- One of four wheels on a toddler's pull toy, 40,000 a year.
- It is fixed to an 8 mm beech dowel that turns in the toy's body, with a like wheel at the other end.
- Datum: the body's flat side, with the axle centred. The dowel ends 12.5 mm out. The wheel must bottom on it, and its nearest face must then stand 1 mm out.
- The wheel takes the side thrust against the painted body, and its rim must not rub there.
- It carries a bought polyurethane ring, 34 mm bore and 3 mm section, which will be bonded on. Fitted, the ring is 44.5 mm across with a 2.8 mm section, centred 9 mm out.
- Nothing may reach beyond 22 mm out.
- Loads: 90 N pull in any direction, 0.34 N m twist on the axle, 180 N from a leaning child, drops from 850 mm.
- Children will chew it; no loose caps or sharp edges.

A blind bore needs no cap and leaves the outer face whole. I turn the wheel from beech rod, so its grain runs with the dowel's and the glue joins side grain to side grain.

The seat is 8.1 mm across and 11.5 mm deep, which puts the hub 1 mm from the body. About 10.5 mm of it is glued, or 264 mm²: 90 N gives 0.34 MPa and the twist 0.32 MPa. A 10 mm countersink leads the dowel in and keeps squeezed-out glue from the bearing. Behind the dowel 4 mm of wood remains, 2.5 mm at the drill's point.

A 16 mm hub, 0.5 mm high, takes the thrust and holds the rim off the paint. The rim is 43 mm across and 15 mm thick, with 3.5 mm edge radii. Its round groove is 2.05 mm deep, so over half the ring's section is buried. Hub, bore, groove and rim are cut in one chucking to run true; the outer face follows in soft jaws.

The model, in CadQuery:

```python
"""Wheel. The hub's face lies on z = 0."""

from math import radians, tan
import cadquery as cq

WHEEL_D, WHEEL_T, WHEEL_EDGE_R = 43, 15, 3.5
TYRE_D, TYRE_CORD = 44.5, 2.8  # as fitted
AXLE_D = 8
HUB_D, HUB_H = 16, 0.5  # takes the side thrust and keeps the rim off the paint
SEAT_DEPTH, SEAT_POINT = 11.5, 140  # the axle bottoms in both wheels; the drill's point takes spare glue
GLUE_PLAY, GLUE_TRAP_D = 0.1, 10  # the countersink leads the axle in and keeps glue out of the bearing
SEAT_D = AXLE_D + GLUE_PLAY
SEAT_TIP = SEAT_DEPTH + SEAT_D / 2 / tan(radians(SEAT_POINT / 2))
GROOVE_Z = HUB_H + WHEEL_T / 2

hub = (
    cq.Workplane("XZ")
    .polyline([(0, 0), (HUB_D / 2, 0), (HUB_D / 2 + HUB_H, HUB_H), (0, HUB_H)])
    .close()
    .revolve(360, (0, 0, 0), (0, 1, 0))
)
seat = (
    cq.Workplane("XZ")
    .polyline([(0, 0), (GLUE_TRAP_D / 2, 0), (SEAT_D / 2, (GLUE_TRAP_D - SEAT_D) / 2), (SEAT_D / 2, SEAT_DEPTH), (0, SEAT_TIP)])
    .close()
    .revolve(360, (0, 0, 0), (0, 1, 0))
)
groove = (
    cq.Workplane("XZ")
    .center(TYRE_D / 2, GROOVE_Z)
    .slot2D(2 * TYRE_CORD, TYRE_CORD)
    .revolve(360, (-TYRE_D / 2, 0, 0), (-TYRE_D / 2, 1, 0))
)

wheel = (
    cq.Workplane("XY", origin=(0, 0, HUB_H))
    .circle(WHEEL_D / 2)
    .extrude(WHEEL_T)
    .edges("%CIRCLE")
    .fillet(WHEEL_EDGE_R)
    .union(hub)
    .cut(seat)
    .cut(groove)
)

result = wheel
```
